A robot's wrist holds two identical servos, one across it and one pointing down to the hand. This is the front half of their housing; the rear half meets it at y = 0. Origin: the wrist's axis, which runs along x; z up.

Each servo is 40 across and 26 long. Its output end has a nose 24 across and 1 high, with a 22 mm flange inside, and four M3 threads on a 32 mm circle, at 45° to the split. One servo's mounting face is at x = 28, looking along +x. The other's is at z = −47, looking down. The hand turns below z = −52.

The housing swings ±60° in the forearm's fork, between faces at x = −33 and 32.8, under an edge 30 mm from the axis. A thin lead comes in on the axis at −x and needs room beside the servos.

Peak torque is 4.5 N m on either axis. 80 a year.

With both servos in place, their own screws can hold the housing together. Each servo has two of its four threads in either half, so the halves need no screws of their own. At peak torque each M3 carries 4.5 / 0.016 / 4 = 70 N, which printed PA12 stands.

Outside it is a barrel of 29 mm radius and 64 mm width, which clears the fork by 0.8 mm at the tighter side. It flows into a round neck 54 mm across that ends 1 mm above the hand.

The walls are 3 mm, and at least 2.5 mm where the barrel flows into the neck. Inside, the barrel is 52 mm across and the neck 48, so the lead has at least 4 mm beside a servo, except under one corner. It enters through a 14 mm hole on the axis, half of it in this piece.

If the barrel's room ran square to both of its ends, it would break through the flare under them. Each slot would run 18 to 20 mm from the split, up to 2.9 mm high at −x and 1.7 mm at +x, and the wall above it would thin to nothing. So the room is trimmed to stay 2.5 mm inside the flare. The servo across the barrel still fits, as its lowest corner lies 2.8 mm inside, which leaves it 0.3 mm. The lead can't pass under that corner, and needn't, as it comes in at the servo's other end. The rear half needs the same 2.5 mm, which is asked of its designer.

At each servo the wall is a 4 mm ring with countersinks and a recess for the nose, made 0.4 mm wide for the scatter of the print. It is sintered and painted black.

CAD program (OpenSCAD, mm):

```openscad
// Wrist front.

$fn = 96;
LARGE_FN = 192;
eps = 0.01;

CLEARANCE = 3.4;
SUNK_HEAD = 2.24;  // ISO 10642, times the thread
PRINT_PLAY = 0.4;
LEAD_IN = 0.4;

// The servo
ring = 4;  // thickness of the bracket round the output
screw = 3;  // thread of the mounting screws
mount_r = 16;
nose_d = 24;  // what enters the bracket's recess
proud = 1;
bolts = 4;
shoulder_d = 23;  // what bears on its outer ring ends here, clear of the inner ring

WRIST_MOUNT_X = 28;
WRIST_R = 29;
WRIST_WIDTH = 64;
WRIST_NECK_D = 54;
HAND_MOUNT_Z = -47;
FLARE_WALL = 2.5;  // where the barrel flows into the neck; the servo's lowest corner lies 2.8 inside

seam = 0;

// A disc about the origin that narrows or widens to a neck of that width at y = reach.
module tab(r, neck, reach) {
    hull() {
        circle(r, $fn = LARGE_FN);
        polygon([[0, 0], [-neck / 2, reach], [neck / 2, reach]]);
    }
}

module countersunk(size, depth) {
    head = SUNK_HEAD * size / 2;
    shank = CLEARANCE / 2;
    translate([0, 0, -depth - eps]) cylinder(r = shank, h = depth + 2 * eps);
    translate([0, 0, shank - head]) cylinder(r1 = shank, r2 = head, h = head - shank);
    translate([0, 0, -eps / 2]) cylinder(r = head, h = 1);
}

// Where a module is screwed on: a recess for its nose, whose floor clamps the bearing's outer ring, and its bolt circle.
module bracket_ring(play) {
    bore = (nose_d + play) / 2;
    translate([0, 0, -eps]) cylinder(d = shoulder_d, h = ring + 2 * eps);
    rotate_extrude()
        polygon([[0, -eps], [bore + LEAD_IN, -eps], [bore + LEAD_IN, 0],
                 [bore, LEAD_IN], [bore, proud], [0, proud]]);
    for (k = [0 : bolts - 1])
        rotate([0, 0, 180 / bolts + 360 * k / bolts])
            translate([mount_r, 0, ring])
                countersunk(screw, ring);
}

// A round neck that flares out toward the barrel, drawn in by a wall.
module flare(r, neck, length, top, wall = 0) {
    turn = atan2(1.6 * r - neck / 2, 0.8 * r - 4);  // of the flare, from the neck's side
    near = neck / 2 - wall;
    far = 1.6 * r - wall * cos(turn);
    centre = [neck / 2 + 10, 4 - r - 10 * tan(turn / 2)];
    steps = 16;
    rotate_extrude($fn = LARGE_FN)
        polygon(concat(
            [[0, -length], [near, -length]],
            [for (k = [0 : steps])
                let (a = 180 - turn * k / steps)
                centre + (10 + wall) * [cos(a), sin(a)]],
            [[far, wall * sin(turn) - 0.2 * r], [far, top], [0, top]]
        ));
}

// A barrel about x that flows into a round neck below it.
module knuckle(r, width, neck, length, edge) {
    intersection() {
        rotate([90, 0, 90])
            hull()
                for (a = [0 : 7.5 : 90])
                    linear_extrude(height = width - 2 * edge * (1 - sin(a)), center = true)
                        offset(delta = -edge * (1 - cos(a)))
                            tab(r, neck + 2, -length - 5);
        flare(r, neck, length, r + 1);
    }
}

module room() {
    intersection() {
        translate([3 - WRIST_WIDTH / 2, 0, 0])
            rotate([0, 90, 0])
                cylinder(r = WRIST_R - 3, h = WRIST_MOUNT_X + WRIST_WIDTH / 2 - 3, $fn = LARGE_FN);
        flare(WRIST_R, WRIST_NECK_D, -HAND_MOUNT_Z, WRIST_R, FLARE_WALL);  // or its ends would break through the flare
    }
    translate([0, 0, HAND_MOUNT_Z])
        cylinder(d = WRIST_NECK_D - 6, h = -8 - HAND_MOUNT_Z, $fn = LARGE_FN);
}

// Holds the wrist pitch servo across it and the hand roll servo in its neck.
module wrist_shell() {
    difference() {
        knuckle(WRIST_R, WRIST_WIDTH, WRIST_NECK_D, ring - HAND_MOUNT_Z, 2.5);
        room();
        translate([WRIST_MOUNT_X, 0, 0]) rotate([0, 90, 0]) bracket_ring(PRINT_PLAY);
        translate([0, 0, HAND_MOUNT_Z]) rotate([180, 0, 0]) bracket_ring(PRINT_PLAY);
        // the cable comes in on the axis
        translate([-WRIST_WIDTH / 2 - eps, 0, 0])
            rotate([0, 90, 0])
                cylinder(d = 14, h = 4 + eps);
    }
}

difference() {
    wrist_shell();
    translate([-400, seam, -400]) cube([800, 200, 1700]);
}
```
